Round the outlet of a large fan lies a ring-shaped water chamber that sprays mist into the air. Its front wall is to be designed, with the seats for the nozzles.

Datum: front face of the chamber's flat back plate, which reaches from 702 to 896 mm in diameter. The outer wall is a band of 896 mm inside diameter that stands 39.5 mm forward of the datum. The 702 mm opening must stay free, as air leaves there at 43 m/s, and the mist should be aimed into it.

Each nozzle has a male G 1/8 thread and a 16 mm hexagon, and passes 5.5 l/min at 16 bar. The chamber must deliver at least 390 l/min at that pressure. With blocked nozzles it sees 20 bar. 40 a year.

390 / 5.5 asks for 71 nozzles; I use 72, one every 5°. On a 758 mm circle they stand 33 mm apart, which leaves room for a socket on each hexagon.

The wall is spun from 6 mm 304 stainless over one plain mandrel. It lies flat on the back plate at the inner edge, rises at 40° and runs out flat to the band, 40 mm forward of the datum. This one shape closes both the inside and the front of the chamber. The seats are drilled and tapped square to the slope, so every nozzle leans 40° into the air.

The 6 mm serve thread and pressure alike. The outer bend has only the flat behind it, so I take slope and flat as one plate, 90 mm wide from the inner bend to the band. If both its edges are held as firmly as by clamps, it sees 2 × 90² / (2 × 6²) = 225 MPa there at 20 bar. 304 starts to yield at about 210, so the edges may take a slight set; the plate gives way only at 4 × 210 × 6² / 90² = 3.7 MPa, or 37 bar. The holes lie where it bends far less. A pressure test must confirm it.

The part in CadQuery (millimetres):

```python
"""Ring face. z points forward; z = 0 is the front of the flat inner edge, 6 mm forward of the datum."""

import math
import cadquery as cq

BORE = 450
DUCT_T = 3
BARREL_R = BORE + DUCT_T
OUTLET_R = 351
RING_DEPTH = 52
RING_KNEE = 398
RING_T, RING_BACK, RING_BAND = 6, 12, 5
RING_R = BARREL_R - RING_BAND
NOZZLES, NOZZLE_R, G18 = 72, 379, (9.73, 0.907)  # G 1/8 seats

RING_RISE = RING_DEPTH - RING_BACK - RING_T
RING_FOOT = OUTLET_R + 7
RING_SLOPE = math.atan2(RING_RISE, RING_KNEE - RING_FOOT)
SHIFT = RING_T * math.tan(RING_SLOPE / 2)

# (radius, z) corners of the sheet's section, with their bend radii
corners = [
    (OUTLET_R, -RING_T, 0),
    (RING_FOOT + SHIFT, -RING_T, 10 + RING_T),
    (RING_KNEE + SHIFT, RING_RISE - RING_T, 16 - RING_T),
    (RING_R, RING_RISE - RING_T, 0),
    (RING_R, RING_RISE, 0),
    (RING_KNEE, RING_RISE, 16),
    (RING_FOOT, 0, 10),
    (OUTLET_R, 0, 0),
]
points = [(x, z) for x, z, r in corners]
section = cq.Sketch().polygon(points + points[:1])
for x, z, r in corners:
    if r:
        section = section.reset().vertices(cq.selectors.NearestToPointSelector((x, z, 0))).fillet(r)

face = cq.Workplane("XZ").placeSketch(section.reset()).revolve(360, (0, 0, 0), (0, 1, 0))

# nozzle seats, square to the slope
seat_z = (NOZZLE_R - RING_FOOT) * math.tan(RING_SLOPE)
seat = (
    cq.Workplane(cq.Plane((0, 0, seat_z), (0, 1, 0), (-math.sin(RING_SLOPE), 0, math.cos(RING_SLOPE))))
    .circle(G18[0] / 2)
    .extrude(RING_T + 1, both=True)
    .val()
)
seats = (
    cq.Workplane("XY")
    .polarArray(NOZZLE_R, 180 / NOZZLES, 360, NOZZLES)
    .eachpoint(lambda loc: seat.moved(loc))
)

result = face.cut(seats)
```
